Behind a row of six copper contact fingers, each 3 mm wide at 3.8 mm pitch and 1 mm thick, something must keep up the contact force when the copper runs hot, at up to 105 °C. The fingers are free from 0.5 mm behind the connector's mounting face to their crowns 23.9 mm ahead of it, where a busbar pushes them back by 0.57 mm. The part is fastened to the copper's back by two 2 mm rivets, 5.5 mm behind the mounting face, one at centre height and one 7.5 mm below. Above 5.2 mm from centre height the copper bends away toward its terminal, from 4.2 mm behind the face, and must be left clear. The plastic housing's wall lies 0.4 mm behind the copper's flat back and runs on straight to 21 mm ahead of the face. The maker needs 100,000 a year.

Steel holds its spring force at a temperature where copper slowly gives way, so this is a second comb in stainless 301, stamped in a progressive die and passivated. It carries no current and needs no plating.

It copies the copper's finger pitch and 0.8 mm slots, so each copper finger has its own backer and can still move alone. The steel is 0.4 mm thick and ends about 16.5 mm ahead of the mounting face. There the copper moves back about 0.32 mm when the bar enters. The housing's wall backs the steel up to its bend, 5 mm ahead of the face, so the lever is only c = 11.5 mm, eased a little by the s = 5.5 mm between the bend and the slots' ends. The steel answers with EIδ/(c³/3 + c²s/4) = 1.4 N, at a stress near 205 MPa. At the crown that is worth some 0.8 N beside the copper's own 4 N: it makes good the loss of about a fifth of the copper's force, not more, without adding much to the mating force.

That is not enough for plain copper, which loses about half its force in long service at 105 °C: of the first 4.8 N a finger keeps some 2 + 0.8 = 2.8 N, so the part as drawn does not keep up the contact force. The wall leaves no room for thicker steel. The copper fingers must instead be stamped from copper-chromium-zirconium strip, which loses only about a tenth and keeps some 3.6 + 0.8 = 4.4 N. It conducts about a fifth less, which adds little heat over so short a finger.

A 2.4 degree bend brings the fingers' ends against the copper. The heel runs 10 mm back, past two 2.1 mm rivet holes, and its upper corner is cut away above 4.7 mm, clear of the copper's bend.

CAD program (OpenSCAD, mm):

```openscad
// Helper spring: x away from the busbar's middle, y up from centre height, z ahead from the connector's mounting face.

$fn = 96;

nose_l = 30;
box_w = 28;
cover_end = 30;
fingers = 6;
finger_pitch = 3.8;
finger_gap = 0.8;
finger_root = -0.5;
comb_h = fingers * finger_pitch - finger_gap;
inner_x = 4.9;
inner_t = 0.8;
comb_t = 1;
comb_r = 1;
comb_x = inner_x + inner_t;
flange_z = 4.2;
relief = 1.2;
helper_t = 0.4;
helper_knee = 5;
helper_heel = 10;
rivet_hole = 2.1;
rivet_spots = [[0, -5.5], [-7.5, -5.5]];
tail_y = 8;
flange_y = tail_y - comb_t - inner_t - comb_r;
neck_y = flange_y - 0.5;
helper_runs = [helper_heel + helper_knee, [2.4, 2], 11.4];

// Extrudes a (y, z) profile along +x
module along_x(length) {
    rotate([90, 0, 90])
        linear_extrude(length)
            children();
}

// The section of a bent strip that rises from its inner corner (x, z) and bends towards -x.
module strip(x, z, runs, thick) {
    flat = runs[0];
    angle = runs[1][0];
    radius = runs[1][1];
    tip = runs[2];
    knee_z = z + flat;
    outer_r = radius + thick;
    steps = 4;

    function on_bend(r, a) = [x - radius + r * cos(a), knee_z + r * sin(a)];
    function tip_end(r) = on_bend(r, angle) + tip * [-sin(angle), cos(angle)];

    polygon(concat(
        [[x, z], [x + thick, z]],
        [for (i = [0 : steps]) on_bend(outer_r, angle * i / steps)],
        [tip_end(outer_r), tip_end(radius)],
        [for (i = [steps : -1 : 0]) on_bend(radius, angle * i / steps)]
    ));
}

// The gaps between the fingers and the rivet holes
module slots() {
    along_x(box_w)
        for (i = [0 : fingers - 2])
            translate([(i - (fingers - 2) / 2) * finger_pitch, finger_root])
                hull()
                    for (z = [finger_gap / 2, nose_l - finger_gap / 2])
                        translate([0, z])
                            circle(d = finger_gap);
}

module rivets() {
    along_x(box_w)
        for (spot = rivet_spots)
            translate(spot)
                circle(d = rivet_hole);
}

// The upper corner of the heel, cut away to clear the copper's bend
neck_top = relief - flange_z;

module neck() {
    along_x(box_w)
        offset(r = 1)
            offset(delta = -1)
                translate([neck_y, -cover_end])
                    square([comb_h - neck_y, neck_top + cover_end]);
}

module spring() {
    difference() {
        rotate([90, 0, 0])
            linear_extrude(comb_h, center = true)
                strip(comb_x + comb_t, -helper_heel, helper_runs, helper_t);
        slots();
        rivets();
        neck();
    }
}

spring();
```
